Under an outdoor measuring case, a strap must cover the joint between two floor trays and back up the screws that hold a hood on top. With x along the case from its middle, y across and z from the seam, the joint is at x = 50 mm; the trays' floor is at z = -22, and their flanks stand at y = ±83 at x = 47 on the seam, closing by 0.15 mm per mm along x and 0.27 mm per mm downward. The hood has M3 inserts at x = 58, y = ±66, starting at z = -16.5, and the chassis above the floor has M3 threads at x = 64, y = ±22; the strap sees rain, sun and screw clamping only, must end below the seam, and 200 are needed a year.

The strap follows sloping flanks and carries little, so I print it in ASA, which stands sunlight, and paint it. At 200 a year a mould for this shape would be hard to repay.

It reaches from x = 47 to 85 at the seam and to 73 at the bottom, so it laps the tray joint by 3 mm on its short side. The flank walls are 1.85 mm thick and stand 0.35 mm off the trays, to allow for print and paint.

Under the floor the strap is 2.5 mm thick. Outside y = ±60 it thickens to 6 mm: there the hood screws pass, with heads sunk by 2 mm and 4 mm of plastic left to clamp. Two more screws hold it to the chassis, so it stays when the hood comes off.

The end at x = 47 is flat and square. The part is printed standing on it, without supports, and the screws then press along the layers instead of splitting them.

CAD program (build123d, mm):

```python
"""Saddle."""

import math
from build123d import *

CLEAR = {2: 2.4, 2.5: 2.9, 3: 3.4, 4: 4.5}
CASE_END = 165
CASE_HALF = 84
CASE_END_HALF = 66
WAIST = 47
TRAY_DEPTH = 22
TRAY_LEAN = 0.27
HOOD_SCREW = (58, 66)
SADDLE_DEPTH = 28
SADDLE_SCREW = (64, 22)
SADDLE_T = 2.5
ADD, CUT, KEEP = Mode.ADD, Mode.SUBTRACT, Mode.INTERSECT
STANDING = (Align.CENTER, Align.CENTER, Align.MIN)


def corners(x, y):
    return [(x, y), (-x, y), (-x, -y), (x, -y)]


def outline(points, plane=Plane.XY):
    """A polygon; a third number rounds that corner."""
    if sum(a[0] * b[1] - a[1] * b[0] for a, b in zip(points, [*points[1:], points[0]])) < 0:
        points = points[::-1]
    with BuildSketch(plane) as drawn:
        Polygon(*(p[:2] for p in points), align=None)
        for r in sorted({p[2] for p in points if len(p) > 2}):
            vertices = drawn.vertices()
            fillet([vertices.sort_by_distance((p[0], p[1], 0))[0] for p in points if p[2:] == (r,)], r)
    return drawn.sketch


def block(xs, ys, zs, mode=ADD):
    with Locations((sum(xs) / 2, sum(ys) / 2, sum(zs) / 2)):
        Box(abs(xs[1] - xs[0]), abs(ys[1] - ys[0]), abs(zs[1] - zs[0]), mode=mode)


def holes(points, d, z=0, depth=20):
    with Locations(*((x, y, z) for x, y in points)):
        Cylinder(d / 2, depth, align=STANDING, mode=CUT)


def faceted(faces, inset=0):
    """The convex body behind planes, each given by three points and moved in by inset."""
    with BuildPart() as body:
        Box(400, 240, 200)
        for a, b, c in faces:
            normal = (Vector(b) - Vector(a)).cross(Vector(c) - Vector(a)).normalized()
            normal *= math.copysign(1, normal.dot(Vector(a)))
            split(bisect_by=Plane(Vector(a) - normal * inset, z_dir=normal), keep=Keep.BOTTOM)
    return body.part


def both_sides(*faces):
    return [[(x, s * y, z) for x, y, z in face] for face in faces for s in (1, -1)]


def level(z):
    return [(0, 0, z), (1, 0, z), (0, 1, z)]


CASE_TAPER = (CASE_HALF - CASE_END_HALF) / (CASE_END - WAIST)
TRAY_HALF = CASE_HALF - 1
TRAY_FLANKS = both_sides([(WAIST, TRAY_HALF, 0), (WAIST + 1, TRAY_HALF - CASE_TAPER, 0), (WAIST, TRAY_HALF - TRAY_LEAN, -1)])
HOOD_SCREWS = corners(*HOOD_SCREW)
SADDLE_SCREWS = corners(*SADDLE_SCREW)

outside, inside = faceted(TRAY_FLANKS, -2.2), faceted([*TRAY_FLANKS, level(0.35 - TRAY_DEPTH)], -0.35)
with BuildPart() as part:
    extrude(outline([(WAIST, -0.2), (WAIST, -SADDLE_DEPTH, 2), (73, -SADDLE_DEPTH, 2), (85, -0.2, 2)], Plane.XZ), 100, both=True)
    add(outside, mode=KEEP)
    add(inside, mode=CUT)
    block((0, 100), (6 - HOOD_SCREW[1], HOOD_SCREW[1] - 6), (-40, -TRAY_DEPTH - SADDLE_T), CUT)
    holes(HOOD_SCREWS + SADDLE_SCREWS, CLEAR[3], -SADDLE_DEPTH, SADDLE_DEPTH - TRAY_DEPTH)
    holes(HOOD_SCREWS, 6.2, -SADDLE_DEPTH, 2)

result = part.part
```
